Wrist housing of a 6 kg welding robot, 400 a year. Datum: wrist centre; x toward the torch, y along the bend axis.

- Bend reducer: 90 mm rim, face y = −70, twelve M3 on 84. Peak 73 N·m.
- Input sleeve inside that: 70 mm flange to y = −66, four M3 on 60, 46 × 2 mm O-ring; shaft along y.
- Hollow spindle on x: bearing 65 × 7 from x = −12; 84.6 mm wheel, x = 54–74.
- Layshaft at y = −49: bearing 22 × 7 from x = 24, 0.5 shim behind; 17.4 mm pinion; 31 mm bevel gear, x = 5–18, driven by a bevel pinion on the input shaft.
- Cap at x = 78: five M4 (first at 0°) and two 4 mm pins (108°, 324°) on 101, angles from +y toward +z.
- Conduit bush at x = −20: 58 mm spigot, four M3 on 70.

The gears need grease in and out. Add an M8 target thread facing +y, and a notch for a 6 mm zeroing gauge, at −z in the bend joint's rim, where the forearm has its own. Spatter, dust, splashes.

Everything in the wrist is located by this one housing, so its form follows from how it is bored. It opens toward the cap. The spindle's and the layshaft's bearing seats are both bored from there in one set-up, which keeps their 49 mm spacing.

The hollow shape suits a sand casting round a single core. A356-T6 keeps the weight at the arm's end low. The barrel is 112 mm across and the gear room 90 mm, so the wheel has 2.7 mm of air and the wall is about 11 mm thick.

On the bend side a 116 mm disc takes the reducer's rim in a recess 3 mm deep. At 73 N·m each of the twelve screws carries 73 / 0.042 / 12 = 145 N by friction; its thread is 8.5 mm deep in the aluminium. The sleeve's flange sits 4 mm deeper, on an O-ring groove.

Two M6 grease ports open on different sides of the gear room. The body is tumbled and painted.

The model, in CadQuery:

```python
"""Wrist body. J5 is the bend axis, along y; J6 is the spindle's axis, along x."""

import math
import cadquery as cq

PAD_H = 2                   # of the low pad under the grease port on the +y side
LEAD = 0.5                  # lead-in chamfer
N7 = -0.01
PITCH = {3: 0.5, 4: 0.7, 5: 0.8, 6: 1, 8: 1.25, 10: 1.5, 12: 1.75, 16: 2}
CORE = {3: 2.5, 4: 3.3, 5: 4.2, 6: 5, 8: 6.8, 10: 8.5, 12: 10.2, 16: 14}
O_DEPTH = 1.5
O_WIDTH = 2.7
GAUGE = 6                   # with an axis at zero, a gauge of this size enters a notch or hole in both of its links


def circle_of(count, diameter, centre=(0, 0), first=None):
    """Spots on a bolt circle, half a step off the axes unless the first angle is given."""
    angles = [math.radians((180 / count if first is None else first) + k * 360 / count) for k in range(count)]
    return [(centre[0] + diameter / 2 * math.cos(a), centre[1] + diameter / 2 * math.sin(a)) for a in angles]


def polar(radius, angle, centre=(0, 0)):
    return circle_of(1, 2 * radius, centre, angle)[0]


WAVE_OUTPUT, WAVE_OUTPUT_PCD, WAVE_SCREW = 90, 84, 3        # output side of the J5 strain-wave unit
WAVE_OUT = 12
WAVE_PILOT = 3
J5_R = 59
J5_OUT_Y = -70
WRIST_FACE_Y = J5_OUT_Y - WAVE_PILOT
WRIST_R, WRIST_X, WRIST_ROOM = 56, (-20, 78), 45
WRIST_DISC_Y = -48
J6_MODULE = 1
J6_PINION = 15
J6_GEAR = 83
LAYSHAFT = (-J6_MODULE * (J6_PINION + J6_GEAR) / 2, 0)
CAP_SCREWS = circle_of(5, 101, first=0)
CAP_DOWELS = [polar(50.5, a) for a in (108, 324)]
REAR_BEARING_X = -12
LAY_BEARING_X = 24
LAY_REAR = (8, 22, 7)
SHIM_T = 0.5        # picked in steps of 0.02 to set end play and the mounting distances of both bevels
MASTERING_SCREW = (-42, 0)      # it caps the thread of the calibration target
J6_INLET, J6_OUTLET, J6_PORT = (44, 56, 0), (20, 0, -54), 6       # grease ports of the gear room
SLEEVE_FLANGE, SLEEVE_POCKET, SLEEVE_RING, SLEEVE_SCREWS = 70, 4, 46, circle_of(4, 60)      # the J6 input's flange shuts the gear room on an O-ring
BUSH_BORE, BUSH_SCREWS = 58, circle_of(4, 70)       # of the conduit bush


def fillet_ends(before, corner, after, radius):
    """The two points where a fillet of that corner touches its sides."""
    p, c, q = cq.Vector(*before), cq.Vector(*corner), cq.Vector(*after)
    u, v = (c - p).normalized(), (q - c).normalized()
    reach = radius * math.tan(u.getAngle(v) / 2)
    start, end = c - u * reach, c + v * reach
    return (start.x, start.y), (end.x, end.y)


def belt(start, end, a, ra, b, rb):
    """A prism along x round two circles, centred at y = a and y = b, with a < b."""
    c = (ra - rb) / (b - a)
    s = math.sqrt(1 - c * c)
    return (
        cq.Workplane("YZ", origin=(start, 0, 0))
        .moveTo(a + ra * c, ra * s)
        .threePointArc((a - ra, 0), (a + ra * c, -ra * s))
        .lineTo(b + rb * c, -rb * s)
        .threePointArc((b + rb, 0), (b + rb * c, rb * s))
        .close()
        .extrude(end - start)
    )


def across_x(x):
    return cq.Workplane("YZ", origin=(x, 0, 0))


def across_y(y):
    return cq.Workplane("XZ", origin=(0, y, 0))


def drilled(body, face, spots, d, depth):
    return body.copyWorkplane(face).pushPoints(spots).hole(d, depth)


def tapped(body, face, spots, thread, depth):
    """Blind tapped holes, with the core drilled three pitches deeper."""
    body = drilled(body, face, spots, CORE[thread], depth + 3 * PITCH[thread])
    return drilled(body, face, spots, thread, depth)


def fitted(body, face, d, depth):
    """A round seat with a lead-in at its mouth."""
    lead = cq.Solid.makeCone(d / 2 + LEAD, d / 2, LEAD, face.plane.origin, face.plane.zDir * -1)
    return drilled(body, face, [(0, 0)], d, depth).cut(cq.Workplane(obj=lead))


def wrist_skin():
    rear, front = WRIST_X
    pad = (
        cq.Workplane("XY")
        .box(48, 30, 58, centered=(False, False, True))
        .translate((20, 40, 0))
        .intersect(across_x(rear).circle(WRIST_R - 0.5 + PAD_H).extrude(front - rear))
    )

    barrel_r = WRIST_R - 0.5
    start, end = fillet_ends((rear - 5, 0), (rear + 1, barrel_r), (front, barrel_r), 24)
    barrel = (
        cq.Workplane("XY")
        .moveTo(rear - 5, 0)
        .lineTo(*start)
        .tangentArcPoint(end, relative=False)
        .lineTo(front, barrel_r)
        .lineTo(front, 0)
        .close()
        .revolve(360, (0, 0, 0), (1, 0, 0))
    )

    disc_r = J5_R - 1
    start, end = fillet_ends((disc_r, WRIST_FACE_Y), (disc_r, WRIST_DISC_Y - 1), (0, WRIST_DISC_Y + 2), 5)
    disc = (
        cq.Workplane("XY")
        .moveTo(0, WRIST_FACE_Y)
        .lineTo(disc_r, WRIST_FACE_Y)
        .lineTo(*start)
        .tangentArcPoint(end, relative=False)
        .lineTo(0, WRIST_DISC_Y + 2)
        .close()
        .revolve(360, (0, 0, 0), (0, 1, 0))
    )

    neck = cq.Solid.makeCone(40, 29, 24, cq.Vector(8, WRIST_DISC_Y - 4, 0), cq.Vector(0, 1, 0))
    return (
        barrel
        .union(belt(8, front, LAYSHAFT[0], 20, 0, WRIST_R))
        .union(pad)
        .union(cq.Workplane(obj=neck))
        .union(disc)
    )


def wrist_core():
    rear, front = WRIST_X
    room = (
        cq.Workplane("XY")
        .moveTo(rear - 30, 0)
        .lineTo(rear - 30, 26)
        .lineTo(REAR_BEARING_X + 2, 26)
        .lineTo(REAR_BEARING_X + 2, 30)
        .lineTo(REAR_BEARING_X + 9, 30)
        .lineTo(REAR_BEARING_X + 9, WRIST_ROOM - 6)
        .tangentArcPoint((6, 6))
        .lineTo(49, WRIST_ROOM)
        .lineTo(52, WRIST_ROOM - 3)
        .lineTo(front + 32, WRIST_ROOM - 3)
        .lineTo(front + 32, 0)
        .close()
        .revolve(360, (0, 0, 0), (1, 0, 0))
    )
    boss = belt(LAY_BEARING_X - 3, LAY_BEARING_X + 12, -70, 21, LAYSHAFT[0], 15.5)     # boss of the layshaft bearing
    inlet = (
        cq.Workplane("XZ", origin=(2, -36, 0))
        .circle(19)
        .extrude(-36 - (WRIST_FACE_Y - 30))
        .faces(">Y")
        .edges()
        .fillet(3)
    )
    return (
        room.cut(boss)
        .union(belt(LAY_BEARING_X + 12, front + 20, LAYSHAFT[0], 7, 0, 24))
        .union(inlet)
    )


LAY_SEAT_X, SLEEVE_Z = LAY_BEARING_X + LAY_REAR[2] + 1, -J5_OUT_Y - SLEEVE_POCKET

part = wrist_skin().cut(wrist_core())

# gear room, layshaft and spindle bearings
cap = across_x(WRIST_X[1])
part = drilled(part, cap, [(0, 0)], 2 * WRIST_ROOM, 28)
part = drilled(part, cap, [LAYSHAFT], LAY_REAR[1] + 2, WRIST_X[1] - LAY_SEAT_X)
part = drilled(part, across_x(LAY_SEAT_X), [LAYSHAFT], LAY_REAR[1] + N7, LAY_SEAT_X - LAY_BEARING_X + SHIM_T)
part = drilled(part, across_x(LAY_BEARING_X - SHIM_T), [LAYSHAFT], 17.5, 8)
part = drilled(part, across_x(REAR_BEARING_X + 9), [(0, 0)], 65 + N7, 9)

# cap screws and dowels
part = tapped(part, cap, CAP_SCREWS, 4, 11)
part = drilled(part, cap, CAP_DOWELS, 4, 6 + 1)

# conduit bush
bush = cq.Workplane(cq.Plane((WRIST_X[0], 0, 0), (0, 1, 0), (-1, 0, 0)))
part = part.cut(bush.circle(78 / 2).extrude(8))
part = fitted(part, bush, BUSH_BORE, 9)
part = tapped(part, bush, BUSH_SCREWS, 3, 7)

# J5 output pilot and zero notch
joint = across_y(WRIST_FACE_Y)
part = fitted(part, joint, WAVE_OUTPUT, WAVE_PILOT)
notch = joint.center(0, -(J5_R - 5 + 6)).rect(GAUGE, 12).extrude(-8).edges("|Y").fillet(2)
part = part.cut(notch)

# sleeve pilot, O-ring groove and screws
output = across_y(J5_OUT_Y)
sleeve = across_y(-SLEEVE_Z)
part = fitted(part, output, SLEEVE_FLANGE, SLEEVE_POCKET)
part = part.cut(sleeve.circle(SLEEVE_RING / 2 + O_WIDTH).circle(SLEEVE_RING / 2).extrude(-O_DEPTH))
part = tapped(part, sleeve, SLEEVE_SCREWS, 3, 7.5)
part = tapped(part, output, circle_of(WAVE_OUT, WAVE_OUTPUT_PCD), WAVE_SCREW, 8.5)

# mastering screw
mastering = cq.Workplane(cq.Plane((MASTERING_SCREW[0], WRIST_DISC_Y - 2, MASTERING_SCREW[1]), (1, 0, 0), (0, 1, 0)))
part = part.cut(mastering.circle(18 / 2).extrude(4))
part = tapped(part, mastering, [(0, 0)], 8, 11)

# grease ports
for port, out in ((J6_INLET, (0, 1, 0)), (J6_OUTLET, (0, 0, -1))):
    face = cq.Workplane(cq.Plane(port, (1, 0, 0), out))
    level = abs(port[1] + port[2])
    part = part.cut(face.circle(14 / 2).extrude(5))
    part = drilled(part, face, [(0, 0)], J6_PORT, level - WRIST_ROOM + 1)

result = part
```
